A drone's front rotor swings from straight ahead to 15° past upright. This piece holds the servo that turns it, on top of a square boom. Datum: the tilt axis, x aft, y across, z up.

- Servo: x from -10 to 30, 38 mm wide, z from -10 to 10, corners of 3.2 mm. Shaft bosses of 8 mm leave both sides on the axis. The lead leaves the rear end at z = 4.
- Boom: 25 mm wide, flat top at z = -14.5, with M3 threads on its centre line at x = 8 and 48.
- The moving fork's arms pass at y = ±25, with a drive disc 20 mm across and 2.5 mm thick inside one of them. Its crossbar passes 26 mm from the axis, with screw heads 2 mm proud inside.
- A flat lid, cut to suit, covers the top.

Thrust is 50 N along the fork, and the servo can stall at 2.9 N m. Any rocking of the servo shows up as play at the rotor. Dew and dust; 1,000 a year.

Play is the enemy here, so the servo's bed has to be accurate and stiff. I mill it from 6061-T6, from above, below and behind.

- **Bed.** 0.1 mm clear all round, with corners of 3.3 mm that a 6 mm cutter can reach. The rim ends at z = 9.7, so the servo stands 0.3 mm proud and the lid clamps it.
- **Walls.** 2.9 mm at the sides, which end 3 mm inside the fork's arms and 0.5 mm short of the drive disc. The ends are about 7 and 8 mm thick, to hold four M2 threads for the lid. The front stops at x = -17, clear of the crossbar.
- **Openings.** Notches 9 mm wide, open at the top, let the servo drop in with its bosses. The rear wall has a notch for the lead and two 8 mm vents.
- **Foot.** A 4.5 mm floor sits on the boom, and 2 mm lips straddle it. The screw at x = 8 is countersunk under the servo; the one at x = 48 sits in a rear tab. Hover thrust and stall together pull about 60 + 73 = 133 N on the front screw, little for an M3.

The part in FreeCAD (millimetres):

```python
"""Tilt housing. About the tilt axis. It straddles the boom, and the lid clamps the servo in its bed."""

import FreeCAD as App
import Part
from FreeCAD import Vector

FAR = 1200
SIDES = (-1, 1)  # either side of the middle, along y
PLAY = 0.1
BOOM = 25
BOOM_X = (-290, 562)
INSERT_TAPS = (8, 30, 70)
SADDLE, SADDLE_W = 2, BOOM + 0.4
TILT_X = -268
TILT_SERVO, TILT_NOSE, TILT_CORNER = (40, 38, 20), 10, 3.2
HOUSING_X, HOUSING_W, HOUSING_FLOOR, HOUSING_R, HOUSING_TAB, SHAFT_NOTCH = (-17, 38), 44, 4.5, 4, (54, 16), 9
HOUSING_SCREWS = [BOOM_X[0] + x - TILT_X for x in INSERT_TAPS[1:]]
LEAD_NOTCH, LID_TAP, HOUSING_VENT = (7, 9), 6, (8, 11, -3)  # diameter, y and z of two holes in the rear wall
LID_SCREWS = [(x, y) for x in (-13.5, 34) for y in (-16, 16)]
LID_NIP = 0.3  # the servo stands this much above the housing's rim, so that the lid's screws clamp it
HOUSING_RIM = TILT_SERVO[2] / 2 - LID_NIP
CLEAR = {2: 2.4, 2.5: 2.9, 3: 3.4, 4: 4.5}
CSK = 6.9


def brick(x0, x1, y0, y1, z0, z1):
    """A block between these faces."""
    return Part.makeBox(x1 - x0, y1 - y0, z1 - z0, Vector(x0, y0, z0))


def rounded_brick(x0, x1, y0, y1, z0, z1, r):
    """A block between these faces, with its upright edges rounded."""
    block = brick(x0, x1, y0, y1, z0, z1)
    return block.makeFillet(r, [e for e in block.Edges if e.BoundBox.ZLength > (z1 - z0) / 2])


def peg(d, a, b):
    """A cylinder from a to b."""
    way = Vector(*b) - Vector(*a)
    return Part.makeCylinder(d / 2, way.Length, Vector(*a), way)


def housing_block(z0, z1):
    return rounded_brick(*HOUSING_X, -HOUSING_W / 2, HOUSING_W / 2, z0, z1, HOUSING_R)


def housing_foot(z0, z1):
    reach, r = HOUSING_TAB[0], HOUSING_TAB[1] / 2
    a, b = Vector(0, -r, z0), Vector(reach - r, -r, z0)
    c, d = Vector(reach - r, r, z0), Vector(0, r, z0)
    outline = Part.Wire([
        Part.makeLine(a, b),
        Part.Arc(b, Vector(reach, 0, z0), c).toShape(),
        Part.makeLine(c, d),
        Part.makeLine(d, a),
    ])
    tab = Part.Face(outline).extrude(Vector(0, 0, z1 - z0))
    foot = housing_block(z0, z1).fuse(tab).removeSplitter()
    corners = [
        e for e in foot.Edges
        if e.BoundBox.ZLength > (z1 - z0) / 2
        and abs(e.CenterOfMass.x - HOUSING_X[1]) < 0.01
        and abs(e.CenterOfMass.y) < r + 0.01
    ]
    return foot.makeFillet(5.5, corners)


def servo_bed(play, z0, z1):
    length, width, _ = TILT_SERVO
    return rounded_brick(-TILT_NOSE - play, length - TILT_NOSE + play,
                         -width / 2 - play, width / 2 + play, z0, z1, TILT_CORNER + play)


half = TILT_SERVO[2] / 2
base = -half - HOUSING_FLOOR - SADDLE
housing = housing_foot(base, -half).fuse(housing_block(-half, HOUSING_RIM)).removeSplitter()

cuts = [
    servo_bed(PLAY, -half, half),
    brick(-FAR, FAR, -SADDLE_W / 2, SADDLE_W / 2, base, base + SADDLE),
    brick(-SHAFT_NOTCH / 2, SHAFT_NOTCH / 2, -HOUSING_W, HOUSING_W, -SHAFT_NOTCH / 2, half),
    brick(0, HOUSING_X[1], -LEAD_NOTCH[0] / 2, LEAD_NOTCH[0] / 2, half - LEAD_NOTCH[1], half),
]
d, y, z = HOUSING_VENT
for s in SIDES:
    cuts.append(peg(d, (HOUSING_X[1], s * y, z), (0, s * y, z)))
cuts.append(peg(CLEAR[3], (HOUSING_SCREWS[0], 0, -half), (HOUSING_SCREWS[0], 0, -half - 10)))
cuts.append(Part.makeCone(CSK / 2, 0, CSK / 2, Vector(HOUSING_SCREWS[0], 0, -half), Vector(0, 0, -1)))
cuts.append(peg(CLEAR[3], (HOUSING_SCREWS[1], 0, base), (HOUSING_SCREWS[1], 0, 0)))
for x, y in LID_SCREWS:
    cuts.append(peg(2, (x, y, HOUSING_RIM - LID_TAP), (x, y, HOUSING_RIM)))
    cuts.append(peg(1.6, (x, y, HOUSING_RIM - LID_TAP - 2), (x, y, HOUSING_RIM)))
for tool in cuts:
    housing = housing.cut(tool)

result = housing.removeSplitter()
Part.show(result)
```
